This shaft carries a servo motor's rotor, brake and encoder at up to 2500 rpm, with 37 N m of peak torque and 1,200 N radially at -31 (positions in mm behind the motor's mounting face). From the front it takes a pinion bored 28, from -55 to -5, with an 8 x 7 x 40 key; a 35 mm oil seal at -2.5 to 4.5; a 35 x 80 x 21 bearing at 12, fitted from the front and held by a 1.5 mm circlip; a rotor core bored 42 H7 from 58 to 108, with a 12 x 8 x 40 key; a brake hub bored 30 from 109.5 to 129.5, with an 8 x 7 x 18 key and a circlip; a 25 x 47 x 12 bearing at 168; a 24.5 mm bore to pass at 185; and an encoder hub bored 12 from 190, with a 4 x 4 x 8 key and an M4 screw. We make 3,000 a year.

Everything is located by steps, so the shaft is turned from C45 bar and its seats are ground. It is thickest at a 50 mm collar ahead of the core and steps down both ways, so each part slides on from its own end.

The plain stress is highest at the pinion's keyway, where 24 mm is left: 1,200 N at 20 mm gives 18 MPa in bending, and 37 N m gives 14 MPa in shear. Combined that is about 30 MPa, far below C45's yield. But the bending reverses at every turn, so fatigue decides, and there the front circlip's groove is the weakest place: on its 33 mm, 1,200 N at 43 mm gives 15 MPa in bending, and 37 N m gives 5 MPa in shear. The groove's sharp corners raise these about 5 and 3 times, to some 80 MPa combined; turned C45 bears about 200 MPa in lasting reversed bending.

The seal runs on 34.9 mm, so the front bearing passes without scoring the land. A 44 mm shoulder at 33 backs that bearing. The core's seat is 42.05 mm, for a shrink fit besides the key. The brake hub slides on at 29.97 mm. An M8 thread in the front end draws the pinion on.

The model, in build123d:

```python
"""Shaft."""

import math
from functools import cache
from build123d import *

LEAD_IN = 0.5
PITCH = {2: 0.4, 3: 0.5, 4: 0.7, 5: 0.8, 6: 1, 8: 1.25}
TAP_DRILL = {2: 1.6, 3: 2.5, 4: 3.3, 5: 4.2, 6: 5, 8: 6.8}
DRILL_POINT = 140
SEAL_D = 34.9  # within the seal's 35 h11, so that the bearing passes without scoring the land
STACK_AT = 58
SHAFT_END_D, SHAFT_END_L, SHAFT_OUT = 28, 50, 55  # 28 h6, key DIN 6885
FRONT_BEARING, FRONT_BEARING_AT, FRONT_SEAT_AT = (35, 80, 21), 12, 7  # 6307
REAR_BEARING, REAR_BEARING_AT, REAR_SEAT_END = (25, 47, 12), 168, 181  # 6005
FRONT_SHOULDER_D, COLLAR_D, COLLAR_L = 44, 50, 8
CORE_BORE = 42
CORE_SHRINK = 0.05
HUB_AT, HUB_BORE, SLIP = 109.5, 30, 0.03
GAP_SEAL_D = 24
STUB_D, STUB_PLAY, STUB_AT, STUB_END, STUB_THREAD = 12, 0.01, 189, 202, 10
END_KEY, CORE_KEY, HUB_KEY = (8, 7, 40, 4, SHAFT_END_D, -31), (12, 8, 40, 5, CORE_BORE, 83), (8, 7, 18, 4, HUB_BORE, HUB_AT + 10)
STUB_KEY = (4, 4, 8, 2.5, STUB_D, STUB_AT + 5.5)
KEY_PRESS = 0.03
FRONT_CLIP = (33, 5.6, 3.9, 2.5)
HUB_CLIP = (28.6, 5, 3.5, 2)
CLIP_SLOT = 1.6
RETAINER_AT = FRONT_BEARING_AT + FRONT_BEARING[2]
HUB_L = 20


def lean(height, degrees):
    return height * math.tan(math.radians(degrees))


def section(*corners):
    """Half of a round body, for revolving: corners are (radius, z), or (radius, z, fillet)."""
    with BuildSketch(Plane.XZ) as half:
        with BuildLine():
            Polyline(*[c[:2] for c in corners], close=True)
        make_face()
        for r, z, radius in (c for c in corners if len(c) == 3):
            fillet(half.vertices().sort_by_distance((r, z, 0))[0], radius)
    return half.sketch


def drilled_depth(size, thread):
    return thread + 2.5 * PITCH[size]


@cache
def blind_thread(size, thread):
    """A tapped hole that goes down from z = 0: the thread, the drilled run-out and the drill's point."""
    r, deep = TAP_DRILL[size] / 2, drilled_depth(size, thread)
    with BuildPart() as hole:
        revolve(section((0, 0), (size / 2, 0), (size / 2, -thread), (r, -thread), (r, -deep), (0, -deep - lean(r, 90 - DRILL_POINT / 2))), Axis.Z)
    return hole.part


def on_face(points, z, down=False):
    """Places on a face square to z; down: the face looks toward -z."""
    return [Location((x, y, z), (180 * down, 0, 0)) for x, y in points]


FRONT_GROOVE, HUB_GROOVE = FRONT_BEARING_AT - CLIP_SLOT, HUB_AT + HUB_L
BROKEN, SEAL_LEAD = (LEAD_IN, LEAD_IN), (0.7, 2)
SHAFT_STEPS = [
    (SHAFT_END_D, SHAFT_END_L - SHAFT_OUT, (1, 1)), (SEAL_D, FRONT_SEAT_AT, SEAL_LEAD), (FRONT_BEARING[0], RETAINER_AT, (0, 0)),
    (FRONT_SHOULDER_D, STACK_AT - COLLAR_L, BROKEN), (COLLAR_D, STACK_AT, BROKEN), (CORE_BORE + CORE_SHRINK, HUB_AT, (1, 1)),
    (HUB_BORE - SLIP, REAR_BEARING_AT, BROKEN), (REAR_BEARING[0], REAR_SEAT_END, BROKEN), (GAP_SEAL_D, STUB_AT, BROKEN), (STUB_D - STUB_PLAY, STUB_END, BROKEN)]
SHAFT_KEYS = (END_KEY, CORE_KEY, HUB_KEY, STUB_KEY)
SHAFT_GROOVES = [(FRONT_CLIP[0], FRONT_GROOVE), (HUB_CLIP[0], HUB_GROOVE)]
END_THREAD = 19  # M8 in the shaft's end, to draw a pinion on


def shaft_outline(steps=SHAFT_STEPS):
    """(radius, z) from the front end to the rear; every step but the front bearing's seat is chamfered toward its own end of the shaft."""
    corners, start, widest = [], -SHAFT_OUT, max(steps)
    for k, (d, end, (high, long)) in enumerate(steps):
        ahead, behind = k <= steps.index(widest), k >= steps.index(widest)
        corners += [(d / 2 - high, start), (d / 2, start + long)] if ahead else [(d / 2, start)]
        corners += [(d / 2, end - long), (d / 2 - high, end)] if behind else [(d / 2, end)]
        start = end
    return list(dict.fromkeys((round(r, 3), round(z, 3)) for r, z in corners))


with BuildPart() as shaft:
    revolve(section((0, -SHAFT_OUT), *shaft_outline(), (0, STUB_END)), Axis.Z)
    for d, z in SHAFT_GROOVES:
        with BuildSketch(Plane.XY.offset(z)):
            Circle(COLLAR_D / 2)
            Circle(d / 2, mode=Mode.SUBTRACT)
        extrude(amount=CLIP_SLOT, mode=Mode.SUBTRACT)
    for width, _, length, deep, d, middle in SHAFT_KEYS:
        with BuildSketch(Plane.ZX.offset(d / 2 - deep)):
            with Locations((middle, 0)):
                SlotOverall(length, width - KEY_PRESS)
        extrude(amount=deep + 1, mode=Mode.SUBTRACT)
    with Locations(*on_face([(0, 0)], STUB_END)):
        add(blind_thread(4, STUB_THREAD), mode=Mode.SUBTRACT)
    with Locations(*on_face([(0, 0)], -SHAFT_OUT, down=True)):
        add(blind_thread(8, END_THREAD), mode=Mode.SUBTRACT)

result = shaft.part
```
